The sheet-steel door of a switchgear cabinet is 792 × 1616 mm and 2 mm thick. One upright stiffener along each side keeps it flat against its foam seal.

- Fixing: three M5 bushes stand on the inside of the door in a vertical line, at mid-height and 600 mm above and below it. Each is 10 mm in diameter and 13.5 mm high, on a welded foot 16 mm across.
- Room: the seal starts 13 mm outward of this line and cross rails end 14 mm inward of it. Up and down there are 748 mm each way from mid-height.
- Load: a hand pushing with 100 N midway between two bushes may bow the stiffener by 2 mm at most.
- Fitters fix cable clips to it with 4.2 mm tapping screws and want a place at least every 60 mm.
- Dry indoor air. 1000 a year.

A flat strip would do nothing here; the stiffness has to come from depth. I fold a channel 20 mm wide and 15 mm deep from 1.5 mm sheet, open toward the door. Its back lies on the bushes and its edges meet the door skin, since 13.5 + 1.5 = 15 mm. Inside it is 17 mm wide, which clears the 16 mm feet.

The section has about 1600 mm⁴, against 6 for a flat strip of the same width. Over 600 mm, 100 N bows it by 100 × 600³ / (48 × 210,000 × 1600) = 1.3 mm.

At 1450 mm long it ends 23 mm short of the room at top and bottom. The back has three 5.5 mm screw holes. Between them run 3.3 mm pilot holes at 25 mm pitch, with a 7 mm square hole at every full 100 mm, so two pilots are never more than 50 mm apart. Galvanised sheet, laser-cut and folded, needs no coating afterwards.

The part in build123d (millimetres):

```python
"""Door stiffener."""

from build123d import *

SHEET = 1.5
GRID = 25
SMALL_PILOT = 3.3
STIFFENER_W = 20
STIFFENER_H = 15
STIFFENER_L, STIFFENER_SCREWS = 1450, (-600, 0, 600)
CUT = Mode.SUBTRACT
PLANES = {"x": Plane.YZ, "y": Plane.XZ, "z": Plane.XY}  # sketch axes: (y, z), (x, z), (x, y)
CENTRE = [(0, 0)]


def both(size):
    return (-size, size)


def row(count, pitch=GRID):
    """Evenly spaced places about zero."""
    return [(k - (count - 1) / 2) * pitch for k in range(count)]


def discs(d, at=CENTRE, bore=0):
    with BuildSketch() as sketch:
        with Locations(*at):
            Circle(d / 2)
            if bore:
                Circle(bore / 2, mode=CUT)
    return sketch.sketch


def rects(w, h, at=CENTRE, r=0):
    with BuildSketch() as sketch:
        with Locations(*at):
            RectangleRounded(w, h, r) if r else Rectangle(w, h)
    return sketch.sketch


def outline(points):
    """A polygon; a third number rounds that corner."""
    if sum(a[0] * b[1] - a[1] * b[0] for a, b in zip(points, points[1:] + points[:1])) < 0:
        points = points[::-1]
    with BuildSketch() as sketch:
        with BuildLine():
            Polyline(*[p[:2] for p in points], close=True)
        make_face()
        for u, v, r in (p for p in points if len(p) == 3):
            fillet(sketch.vertices().sort_by_distance((u, v, 0))[0], r)
    return sketch.sketch


def folded(path, t, r=None):
    """The section of bent sheet: path is one face, the metal lies to its left, r is the inside radius."""
    points = [Vector(p) for p in path]
    ways = [(b - a).normalized() for a, b in zip(points, points[1:])]
    near, far, r = [], [], r or t
    for point, before, after in zip(points, ways[:1] + ways, ways + ways[-1:]):
        other = point + Vector(0, 0, 1).cross(before + after) * (t / (1 + before.dot(after)))
        turn = before.cross(after).Z
        radii = [(), ()] if abs(turn) < 1e-6 else [(r + t,), (r,)] if turn > 0 else [(r,), (r + t,)]
        near.append((point.X, point.Y, *radii[0]))
        far.append((other.X, other.Y, *radii[1]))
    return outline(near + far[::-1])


def channel(w, h, t):
    """A U with its back on the sketch's first axis."""
    return folded([(-w / 2, h), (-w / 2, 0), (w / 2, 0), (w / 2, h)], t)


def pad(axis, span, sketch, draft=0, mode=Mode.ADD):
    """Extrudes a sketch along an axis over span into the open part; with draft it narrows toward the span's end (widens, if negative)."""
    plane = PLANES[axis]
    start, end = (-s if axis == "y" else s for s in span)
    if draft:
        prisms = [Solid.extrude(face, (0, 0, abs(end - start))) for face in sketch.faces()]
        solids = [prism.draft(prism.faces().sort_by(Axis.Z)[1:-1], Plane.XY, draft) for prism in prisms]
        add([plane.offset(start).location * (s if end > start else s.mirror(Plane.XY)) for s in solids], mode=mode)
    else:
        extrude(plane.offset(min(start, end)).location * sketch, abs(end - start), dir=plane.z_dir, clean=mode != CUT, mode=mode)


def cut(axis, span, sketch, draft=0):
    pad(axis, span, sketch, draft, CUT)


length = STIFFENER_L
screws = STIFFENER_SCREWS

places = [z for z in row(2 * int((length / 2 - 10) / GRID) + 1) if z not in screws]
with BuildPart() as part:
    pad("z", both(length / 2), channel(STIFFENER_W, STIFFENER_H, SHEET))
    cut("y", (0, SHEET), rects(7, 7, [(0, z) for z in places if z % 100 == 0]))
    cut("y", (0, SHEET), discs(SMALL_PILOT, [(0, z) for z in places if z % 100]))
    cut("y", (0, SHEET), discs(5.5, [(0, z) for z in screws]))

result = part.part
```
